The tail rotor's pitch is changed by a slider that spins with its shaft. This part stands still round the slider and pushes it in and out. Datum: the shaft's axis and the part's own middle plane.

- It holds a 6800 ball bearing (19 mm outside, 5 mm wide) that is pushed both ways. The slider turns in it at 6,850 rpm.
- A lever drives it by an 8 mm ball, 9 mm long over its ends. The ball's centre is 20 mm from the axis, in the middle plane, and an M3 × 14 screw goes through it along a radius.
- Push: about 32 N either way.
- Travel: 5.5 mm each way. At the inner end a fixed wall stands 5 mm from the middle plane.
- 40 a year, used in dry weather.

A small ring with one lug does this, milled from 6061-T6 plate.

The wall allows less than 5 mm inward of the middle plane, so the ring is 7 mm thick and keeps 1.5 mm clear. That leaves room for one shoulder only: a 1.5 mm lip behind a seat 5.5 mm deep. As the bearing is pushed both ways, it is bonded in, and the seat is 19.03 mm to leave play for the compound. The ring is 25 mm outside, with 3 mm of wall.

The lug ends 15.5 mm from the axis, which puts the ball's centre at 20 mm. It widens from 6 mm to about 12 mm where it meets the ring, and 5.5 mm radii lead into it. Its M3 thread opens into the seat, but the screw reaches only 5 mm in and stops 1 mm short of the bearing. Compound must be kept out of that thread.

The part in CadQuery (millimetres):

```python
"""Pitch ring. The bearing goes in at z = -3.5; the lug points to -y."""

import cadquery as cq

BALL_HALF = 4.5
RING_BALL = 20
BEARINGS = {"6800": (10, 19, 5)}
BOND = 0.03  # play for retaining compound, where a bearing is pulled both ways and has one shoulder
SEATS = {kind: (round(outside + BOND, 2), width) for kind, (_, outside, width) in BEARINGS.items()}
LEAD = 0.3  # lead-in of a seat

lug = RING_BALL - BALL_HALF
ring = (
    cq.Workplane("XY")
    .circle(12.5)
    .extrude(3.5, both=True)
    .union(
        cq.Workplane("XY")
        .polyline([(3, -lug), (8, -8), (-8, -8), (-3, -lug)])
        .close()
        .extrude(3.5, both=True)
    )
)

# Rounds the sharp inside corners, as the cutter leaves them.
ring = ring.edges("|Z").edges(cq.selectors.BoxSelector((-7, -12, -1), (7, -10, 1))).fillet(5.5)

# A fitting bore with its lead-in.
seat = SEATS["6800"][0] / 2
bore = (
    cq.Workplane("XZ")
    .polyline([
        (0, -3.5),
        (seat + LEAD, -3.5),
        (seat, -3.5 + LEAD),
        (seat, -3.5 + 5.5),
        (16.5 / 2, -3.5 + 5.5),
        (16.5 / 2, 3.5),
        (0, 3.5),
    ])
    .close()
    .revolve(360, (0, 0), (0, 1))
)
ring = ring.cut(bore)
ring = ring.cut(cq.Workplane("XZ", origin=(0, -lug, 0)).circle(3 / 2).extrude(-8))

result = ring
```
